- Clamps a rubber paddle to a conveyor chain's tabs, from the opposite face, so that the bolts do not tear the rubber.
- Datum: the chain's centre line, with "out" toward the paddle's free edge.
- Two 3/8 in carriage bolts, 57 mm either side and 21 mm out. Their heads are 21 mm across, and their square necks are 4 mm deep.
- The rubber is 10 mm thick and 229 mm wide, with matching square holes.
- A notch in the rubber, 38 mm wide, reaches 12 mm out. The chain and its sprockets pass through it, so it must stay open.
- Grain pushes on each paddle with up to 100 N.
- Sixteen per head section, 6,400 a year.

A straight strip on the two bolts, as wide as this one, would hang 10 mm into the notch and meet the chain. So the plate is an arch: a 38 mm wide band through both bolts that rises to 37 mm at the centre. Its inner edge there is 18 mm out, 6 mm clear of the notch.

The width gives the rubber a broad seat and leaves about 12 mm of steel on either side of each hole. The holes are square, 10.3 mm, to hold the bolts' necks, which pass on into the rubber.

It is 2.66 mm S235, laser cut and zinc plated. It stays flat, so even at 6,400 a year it needs no bending and no press tool.

CAD program (FreeCAD, mm):

```python
"""Backing plate."""

import math

import FreeCAD as App
import Part
from FreeCAD import Vector

SHEET = 2.66
PLAY = 0.8  # round a bolt
UNC = {"5/16": (7.94, 18, 12.7, 7.2, 18, 4.2), "3/8": (9.53, 16, 14.3, 8.8, 21, 4.8), "1/2": (12.7, 13, 19, 11.4, 27, 6.4),
       "5/8": (15.88, 11, 23.8, 13.9, 33, 8), "3/4": (19.05, 10, 28.6, 16.3, 40, 9.5)}
PADDLE_BOLTS = [(-57, 21), (57, 21)]  # F17 attachment: across, and out from the chain

CROWN = 37  # top of the curved centreline
HALF = 38 / 2  # half the plate's width

# centreline arc through both bolts and the crown
bx, by = PADDLE_BOLTS[1]
rise = CROWN - by
radius = (bx**2 + rise**2) / (2 * rise)
angle = math.asin(bx / radius)
dx, dy = HALF * math.sin(angle), HALF * math.cos(angle)

top_left = Vector(-bx - dx, by + dy, 0)
top_right = Vector(bx + dx, by + dy, 0)
bottom_right = Vector(bx - dx, by - dy, 0)
bottom_left = Vector(-bx + dx, by - dy, 0)

outline = Part.Wire([
    Part.Arc(top_left, Vector(0, CROWN + HALF, 0), top_right).toShape(),
    Part.Arc(top_right, Vector(bx + dy, by - dx, 0), bottom_right).toShape(),
    Part.Arc(bottom_right, Vector(0, CROWN - HALF, 0), bottom_left).toShape(),
    Part.Arc(bottom_left, Vector(-bx - dy, by - dx, 0), top_left).toShape(),
])
plate = Part.Face(outline).extrude(Vector(0, 0, SHEET))

side = UNC["3/8"][0] + PLAY
bolt_holes = [
    Part.makeBox(side, side, SHEET, Vector(x - side / 2, y - side / 2, 0))
    for x, y in PADDLE_BOLTS
]

result = plate.cut(bolt_holes)
Part.show(result)
```
